A robot's hollow foot is kept under slight air pressure in a paint booth. This part closes the service opening in its underside.

- The opening is 330 mm across, in a flat machined land 384 mm across.
- A foam gasket lies in a groove round the opening, out to 346 mm. It must be squeezed until cover and land touch.
- The land has eight M6 threads, evenly spaced on a 362 mm circle.
- The floor lies 18 mm below the land; screw heads must clear it.
- Load: gasket pressure and a few hundred pascals of air.
- Solvent vapour and paint mist reach the outside.
- 600 a year.

The cover only has to stay flat between its screws, so it is a plain disc, laser-cut from 5 mm aluminium 5052 and painted. No bend or rib is needed.

It is 380 mm across, 2 mm inside the edge of the land all round. The eight holes are 6.6 mm, for M6. Between gasket and holes a ring of 4.7 mm is left where metal meets metal, so the screws pull against the land and the groove alone sets the gasket's squeeze. The screws stand 142 mm apart along the circle.

The height fits too. Plate and 6 mm cap heads take 11 of the 18 mm under the land, which leaves 7 mm above the floor.

CAD program (CadQuery, mm):

```python
"""Hatch cover."""

import cadquery as cq

CLEARANCE = {3: 3.4, 4: 4.5, 5: 5.5, 6: 6.6, 8: 9, 10: 11, 12: 13.5, 16: 17.5, 20: 22}
COVER = 5
COVER_SCREW = 6
HATCH_COVER_D = 380
HATCH_BOLTS = (362, 8)

result = (
    cq.Workplane("XY")
    .circle(HATCH_COVER_D / 2)
    .extrude(COVER)
    .faces(">Z")
    .workplane()
    .polarArray(HATCH_BOLTS[0] / 2, 0, 360, HATCH_BOLTS[1])
    .hole(CLEARANCE[COVER_SCREW])
)
```
